Inside a toy robot's head a 28 mm speaker of 5 g lies face down in a round seat, and this piece keeps it there. Its magnet, 14 across, ends 5 above the seat, level with the tips of two bosses, 4.2 across with 1.6 pilot holes, that stand 18.5 either side of the speaker's centre. Taking a fall as 100 times gravity, the speaker pushes back with 5 N; 200,000 a year are needed, at the lowest cost.

Magnet and bosses end in one plane, so a flat bar is all it takes. It spans the 37 mm between the screws and has round ends; it is 7 mm wide and 1.6 thick, with 2.3 mm holes for 2 mm tapping screws.

In a fall the 5 N at mid-span bends it by 5 × 37/4 = 46 N mm. Over a section of 7 × 1.6²/6 = 3.0 mm³ that is 15 MPa, well within what ABS stands.

A plain ABS moulding lies wholly in one half of the mould, without slides. The bar has no built-in squeeze, so a speaker at the low end of its tolerance could buzz; this is to be tried with the first parts.

The part in FreeCAD (millimetres):

```python
"""Speaker clamp."""

import FreeCAD as App
import Part
from FreeCAD import Vector

LEFT, RIGHT = 1, -1
SIDES = (LEFT, RIGHT)
wall = 1.6
small_screw = dict(d=2, head=3.8, pilot=1.6, deep=10.4, clear=2.3, boss=4.2, well=4.3, tube=6.6, floor=1.4)
speaker_screws = 18.5
width = 7

r = width / 2
outline = Part.Wire([
    Part.LineSegment(Vector(-speaker_screws, -r, 0), Vector(speaker_screws, -r, 0)).toShape(),
    Part.Arc(Vector(speaker_screws, -r, 0), Vector(speaker_screws + r, 0, 0), Vector(speaker_screws, r, 0)).toShape(),
    Part.LineSegment(Vector(speaker_screws, r, 0), Vector(-speaker_screws, r, 0)).toShape(),
    Part.Arc(Vector(-speaker_screws, r, 0), Vector(-speaker_screws - r, 0, 0), Vector(-speaker_screws, -r, 0)).toShape(),
])
clamp = Part.Face(outline).extrude(Vector(0, 0, wall))
for side in SIDES:
    clamp = clamp.cut(Part.makeCylinder(small_screw["clear"] / 2, wall + 2, Vector(side * speaker_screws, 0, -1)))

result = clamp
Part.show(result)
```
